- Front bearing carrier of a hollow servo motor, closing the motor off from the greased gear ahead of it. Depths run rearward from the end of the gear ring's spigot.
- Motor housing: bore 47 mm from the datum to 2.1 mm deep, then a step inward.
- Gear ring: its spigot end, 43.1 mm bore and 47 mm outside, faces this part at depth 0.
- Rotor bearing: 10 x 19 x 5 mm, rubber-sealed, from depth 1 to 6. A spring washer at the far end of the rotor pushes it forward.
- A 12.5 mm collar of the gear's input reaches the bearing from the front, turning.
- Stator: windings begin at depth 3 with a 26 mm bore, its core at depth 6. The magnets begin at 6.5.
- 1,000 rpm at full speed; light radial load.
- Two in each robot, 4,000 a year.

Everything here is concentric, so the part is turned from 6061-T6 bar in two set-ups. There are no screw holes to drill.

A disc of 46.98 mm fits the housing's bore and centres the bearing on the motor. It is 2 mm thick, which leaves 0.1 mm to the housing's step and 1 mm to the windings. The gear ring holds it from the front, and the spring washer's push seats it there, so it needs no screws.

The bearing is longer than the disc, so a 24 mm hub carries the seat back into the space inside the windings, with 1 mm of air around it. The hub ends at depth 6, flush with the bearing and 0.5 mm short of the magnets.

The 19 mm seat opens to the rear. In front a lip 1 mm thick with a 17 mm bore takes the washer's push through the outer ring, and clears the turning collar by more than 2 mm all round. The disc and the sealed bearing together keep the grease forward.

CAD program (OpenSCAD, mm):

```openscad
// Large motor shield. z runs rearward from the output face of the robot's joint; the brief's depth 0 lies at z = 28.5.

$fn = 96;

spline_z = 21;  // circular spline
spline_w = 6.5;
spigot = 47;
shield_t = 2;  // motor housing
lip = 1;
ball_d = 19;  // rotor shaft
ball_w = 5;
lip_d = 17;
stator_bore = 24.6;  // motor

SLIP = 0.02;  // the clearance of a pilot, a dowel, or a bonded bearing ring
EDGE = 0.3;  // lead-in chamfer
SPIGOT_L = 1;

spline_end = spline_z + spline_w;
shield_z = spline_end + SPIGOT_L;
ball_z = shield_z + lip;
stack_z = ball_z + ball_w;

back = shield_z + shield_t;
hub = stator_bore - 0.6;

function point(c) = [c[0] / 2, c[1]];
function toward(a, b, l) = a + (b - a) / norm(b - a) * l;

// A turned piece from the corners of its half section: [diameter, z] or [diameter, z, chamfer].
module turned(corners) {
    n = len(corners);
    rotate_extrude()
        polygon([
            for (k = [0 : n - 1])
                let (c = corners[k], here = point(c))
                    for (side = len(c) > 2 ? [n - 1, 1] : [0])
                        side == 0 ? here : toward(here, point(corners[(k + side) % n]), c[2])
        ]);
}

turned([
    [lip_d, shield_z],
    [spigot - SLIP, shield_z, EDGE],
    [spigot - SLIP, back, EDGE],
    [hub, back],
    [hub, stack_z, EDGE],
    [ball_d, stack_z, EDGE],
    [ball_d, ball_z],
    [lip_d, ball_z]
]);
```
